This clear right-hand wall of a figure's torso carries three gear motors, back to back with three in the opposite wall, 22 mm away. With x forward from the shafts and z up from the table, shafts pass outward at z 82 (case 23.5x8x16.8 mm, rising, 0.28 N m at stall), 150 and 174.5 (20x7x16.6 mm, hanging, 0.1 N m), 5 and 4 mm from the case's end. Sheets 2 mm thick close the torso at x -16 to 9, z 69 to 185, and a snout to x 32 above z 162; a 4 mm tail side joins behind at z 80.5, and 4 mm screw spacers at (-1.5, 105.5) and (7.5, 170.5). The back sheet is a cover that lies on the wall's rear edge above z 92, screwed to a block let into the wall at x -14 to -10, z 174 to 183. On each shaft a horn's 6 mm boss turns within the wall. A circuit board, 62x24.6x1.6 mm on edge, is at x -6.8, z 131. The leg's 3 mm pin, 11 mm from the hip shaft, 20° below rearward, must stop 3° back and 15° forward. Indoors; five a year.

Only 11 mm lies between this wall and the middle, and the cases are over 16 mm high, so the motors must sink into the wall. At 8 mm thick it takes pockets 6.3 mm deep over a 1.7 mm floor. That leaves 1.4 mm between the light cases' backs, and 1.0 mm at the hip, for a springy pad.

The pockets are 0.06 mm larger than the cases and take the torque: 0.28 N m over the 19 mm between the corner reliefs is about 15 N. Round reliefs keep the cutter's corner radius clear of the cases.

Clear cast acrylic is laser-cut, milled from both faces and polished, which needs no tooling for five a year. Rebates 1.5 mm deep hold the closing sheets square. Round seats take the spacers, a 1.8 mm groove the board, and a notch the tail side. The hip stop is an arc 4 mm wide and 3 mm deep in the outer face, its ends placed so that the pin touches at 3° and 15°.

The part in build123d (millimetres):

```python
"""Side panel: x forward from the shafts, y up from the table (the brief's z), z outward from the inner face."""

import math
from build123d import *

EAR_Z, SHOULDER_Z, HIP_Z = 174.5, 150, 82
BAR = 25  # square section of the limbs, and depth of the torso
FRONT = 9
REAR = FRONT - BAR
WALL = 2
SIDE, BLOCK = 8, 4  # sheet of the side panels; of the tail's sides and the cover block
REBATE, SEAT_PLAY = 1.5, 0.1  # every strip stands in a rebate of both sides
LEDGE = WALL + SEAT_PLAY
CORNER_R, RELIEF_IN = 1.5, 0.9  # milled inside corners, and how far inside a square corner its relief is centred
TORSO_BOTTOM, TORSO_TOP = 69, 185
STUB = 23  # length and height of snout and tail
SNOUT_X, SNOUT_Z = FRONT + STUB, TORSO_TOP - STUB
TAIL_Z = TORSO_BOTTOM + STUB
TAIL_MID = TAIL_Z - STUB / 2
TAB_L, TAB_H = 2, 11  # a tail side's tab in its side panel
BLOCK_H = 9  # cover block
SPACER_SPOTS = [(-1.5, 105.5), (7.5, 170.5)]  # two spacers dowel the side panels to each other and take their screws
SPACER_D = 4
SCREW_SUNK = 2
SERVO_SIZE = (20, 7, 16.6, 4)  # KST X06N, at ears and shoulders
HIP_SERVO_SIZE = (23.5, 8, 16.8, 5)  # KST X08N Plus
POCKET_FLOOR, POCKET_PLAY = 1.7, 0.06
HORN_BOSS = 6
BOSS_HOLE = HORN_BOSS + 0.5
LEAD_IN = 0.3
HIP_BACK, HIP_BOW = -3, 15
PEG_D = 3
PEG_R, PEG_ANGLE, ARC_W, ARC_DEPTH = 11, 200, 4, 3
ARC_END = math.degrees((ARC_W - PEG_D) / 2 / PEG_R)  # the pin goes this far past the centre of a round end
ARC_FROM, ARC_TO = PEG_ANGLE + HIP_BACK + ARC_END, PEG_ANGLE + HIP_BOW - ARC_END
CLEAR = 2.4
HEAD_BORE = 4.3
BOARD_PLAY = 0.2
BOARD_L = 62
BOARD_T = 1.6
BOARD_X, BOARD_Z = -6, 131  # its front face and its middle
GROOVE_W, GROOVE_L = BOARD_T + BOARD_PLAY, BOARD_L + 1.2  # with round ends
AXES = {"ear": (EAR_Z, -1, SERVO_SIZE), "shoulder": (SHOULDER_Z, -1, SERVO_SIZE), "hip": (HIP_Z, 1, HIP_SERVO_SIZE)}
CASES = {axis: (z + way * (length / 2 - end), width, length) for axis, (z, way, (length, width, _, end)) in AXES.items()}
PANEL_ISLAND = [(REAR, TORSO_BOTTOM + LEDGE), (FRONT - LEDGE, TORSO_BOTTOM + LEDGE), (FRONT - LEDGE, SNOUT_Z + LEDGE), (SNOUT_X - LEDGE, SNOUT_Z + LEDGE),
                (SNOUT_X - LEDGE, TORSO_TOP - LEDGE), (REAR, TORSO_TOP - LEDGE)]
THROAT_RELIEF = (FRONT - LEDGE + RELIEF_IN, SNOUT_Z + LEDGE - RELIEF_IN)
BLOCK_SEAT = (REAR + WALL + BLOCK + SEAT_PLAY, TORSO_TOP - WALL - BLOCK_H - CORNER_R)  # its lower front corner
left = False

with BuildPart() as panel:
    with BuildSketch() as outline:
        Polygon((REAR, TORSO_BOTTOM), (FRONT, TORSO_BOTTOM), (FRONT, SNOUT_Z), (SNOUT_X, SNOUT_Z), (SNOUT_X, TORSO_TOP),
                (REAR + WALL, TORSO_TOP), (REAR + WALL, TAIL_Z), (REAR, TAIL_Z), align=None)  # the back cover lies on the stepped rear edge
    extrude(amount=SIDE)
    with BuildSketch():  # rebates for the strips
        add(outline.sketch)
        Polygon(*PANEL_ISLAND, align=None, mode=Mode.SUBTRACT)
    extrude(amount=REBATE, mode=Mode.SUBTRACT)
    with BuildSketch():  # servo pockets
        for z, width, length in CASES.values():
            with Locations((0, z)):
                Rectangle(width + POCKET_PLAY, length + POCKET_PLAY)
    extrude(amount=SIDE - POCKET_FLOOR, mode=Mode.SUBTRACT)
    with BuildSketch():  # seats of the spacers
        with Locations(*SPACER_SPOTS):
            Circle((SPACER_D + SEAT_PLAY) / 2)
    extrude(amount=REBATE, mode=Mode.SUBTRACT)
    chamfer([edge for edge in panel.faces().sort_by(Axis.Z)[0].edges() if edge.center().X > REAR + WALL + SEAT_PLAY], LEAD_IN)
    with BuildSketch():  # reliefs in the pockets' corners
        for z, width, length in CASES.values():
            with Locations((0, z)), GridLocations(width - 2 * RELIEF_IN, length - 2 * RELIEF_IN, 2, 2):
                Circle(CORNER_R)
    extrude(amount=SIDE - POCKET_FLOOR, mode=Mode.SUBTRACT)
    with BuildSketch():  # relief under the snout, seat of the cover block, and groove for the board
        with Locations(THROAT_RELIEF):
            Circle(CORNER_R)
        with Locations(BLOCK_SEAT):
            RectangleRounded(2 * BLOCK, 2 * BLOCK_H, CORNER_R, align=(Align.MAX, Align.MIN))
        with Locations((BOARD_X - BOARD_T / 2, BOARD_Z)):
            SlotOverall(GROOVE_L, GROOVE_W, rotation=90)
    extrude(amount=REBATE, mode=Mode.SUBTRACT)
    with BuildSketch():  # notch for the tail side's tab
        with Locations((REAR, TAIL_MID)):
            RectangleRounded(2 * (TAB_L + SEAT_PLAY), TAB_H + 2 * SEAT_PLAY, CORNER_R)
    extrude(amount=BLOCK, mode=Mode.SUBTRACT)
    with BuildSketch(Plane.XY.offset(SIDE)):  # arc of the hip stop
        with BuildLine(mode=Mode.PRIVATE):
            arc = CenterArc((0, HIP_Z), PEG_R, ARC_FROM, ARC_TO - ARC_FROM)
        SlotArc(arc, ARC_W)
    extrude(amount=-ARC_DEPTH, mode=Mode.SUBTRACT)
    with Locations(*[(0, z, SIDE) for z, *_ in AXES.values()]):
        Hole(BOSS_HOLE / 2)
    chamfer([edge for wire in panel.faces().sort_by(Axis.Z)[-1].inner_wires() for edge in wire.edges()], LEAD_IN)
    with Locations(*[(x, z, SIDE) for x, z in SPACER_SPOTS]):
        CounterBoreHole(CLEAR / 2, HEAD_BORE / 2, SCREW_SUNK)
    if left:
        mirror(about=Plane.XY.offset(SIDE / 2), mode=Mode.REPLACE)

result = panel.part
```
